Design the crank that drives the robot's lift. It turns about 160° and back at every lift, at 12 rpm.

Datum is the face of the reducer's output flange. On it stands a 30 mm spigot, 4 high. Seven M10 threads, 19 deep, lie on a 63 mm circle at 45° steps; the eighth place, towards the crank's pin, is blank. The pin's axis is 44 mm from the flange's. It carries a ball joint of 20 mm bore and 20 mm width, which starts 20 mm above the datum and is held by an M8 screw with a 24 mm washer. The connecting rod round that joint is 18 thick, occupies 21 to 39 mm above the datum, and sweeps across the flange's screws.

The rod pushes with 7.6 kN at full payload; the drive is limited to 12 kN and 550 N m.

Nothing may stand in the rod's way, yet seven M10 screws sit under it. The web is therefore 17 mm thick, with counterbores 11 deep that sink the heads and leave 6 mm beneath them. The rod passes 4 mm above.

I mill web and pin from one piece of 42CrMo4, so there is no pressed joint to work loose under a load that comes with every lift. The pin, pilot bore and screw holes are cut in one set-up, which keeps the pin parallel to the output.

At the drive's limit, 12 kN acts 10 mm from the pin's foot: 120 N m on a 20 mm pin gives 153 MPa. A 24 mm shoulder, 3 high, seats the joint's inner ring. The pin ends 0.5 mm short of the ring's far side, so the washer clamps the ring and not the pin. Blackening protects the rest.

CAD program (CadQuery, mm):

```python
"""Crank. One piece with its pin; it bolts to the reducer's output flange at z = 0."""

import math
import cadquery as cq

BALL_JOINT = dict(bore=20, ball=29, seat=35, ring=12, width=20, neck=25, shoulder=31, groove=36.2)
PIN_D = 20
CRANK_R = 44
CRANK_BOLT_R = 31.5
OUTPUT_SPIGOT = (30, 4)
CRANK_WEB = (44, 15, 17)
CRANK_SHOULDER = (24, 3)
CLEAR = {3: 3.4, 4: 4.5, 5: 5.5, 6: 6.6, 8: 9, 10: 11, 12: 13.5}
LEAD_IN = 0.5  # at the mouth of a bore and the end of a spigot


def polar(radius, degrees, centre=(0, 0)):
    return (centre[0] + radius * math.cos(math.radians(degrees)), centre[1] + radius * math.sin(math.radians(degrees)))


def circle_of(radius, count, start=0, centre=(0, 0)):
    return [polar(radius, start + 360 * k / count, centre) for k in range(count)]


def belt(a, ra, b, rb):
    """Two circles and the tangents round them."""
    way = math.degrees(math.atan2(b[1] - a[1], b[0] - a[0]))
    spread = math.degrees(math.acos((ra - rb) / math.dist(a, b)))
    return (
        cq.Workplane("XY")
        .moveTo(*polar(ra, way + spread, a))
        .threePointArc(polar(ra, way + 180, a), polar(ra, way - spread, a))
        .lineTo(*polar(rb, way - spread, b))
        .threePointArc(polar(rb, way, b), polar(rb, way + spread, b))
        .close()
    )


CRANK_BOLTS = circle_of(CRANK_BOLT_R, 8)[1:]
CRANK_PIN_Z = CRANK_WEB[2] + CRANK_SHOULDER[1]
PULLER_THREAD = (8, 14)


def with_end_thread(blank, origin):
    """M8 in an end face."""
    thread, deep = PULLER_THREAD
    return (
        blank.copyWorkplane(cq.Workplane("XY", origin=origin))
        .pushPoints([(0, 0)])
        .cboreHole(6.8, thread, deep, deep + 4)
    )


CRANK_COUNTERBORE, CRANK_TOP = (17, 11), CRANK_PIN_Z + BALL_JOINT["width"] - 0.5


def crank_flat():
    return belt((0, 0), CRANK_WEB[0], (CRANK_R, 0), CRANK_WEB[1])


crank = (
    crank_flat()
    .extrude(CRANK_WEB[2])
    .moveTo(CRANK_R, 0)
    .circle(CRANK_SHOULDER[0] / 2)
    .extrude(CRANK_PIN_Z)
    .moveTo(CRANK_R, 0)
    .circle((PIN_D - 0.02) / 2)
    .extrude(CRANK_TOP)
)
crank = crank.faces(">Z").edges().chamfer(LEAD_IN)
crank = crank.cut(cq.Workplane("XY").circle(OUTPUT_SPIGOT[0] / 2).extrude(CRANK_WEB[2]))
crank = crank.faces("<Z").edges(cq.selectors.NearestToPointSelector((0, 0, 0))).chamfer(LEAD_IN)
crank = (
    crank.copyWorkplane(cq.Workplane("XY", origin=(0, 0, CRANK_WEB[2])))
    .pushPoints(CRANK_BOLTS)
    .cboreHole(CLEAR[10], CRANK_COUNTERBORE[0], CRANK_COUNTERBORE[1])
)

result = with_end_thread(crank, (CRANK_R, 0, CRANK_TOP))
```
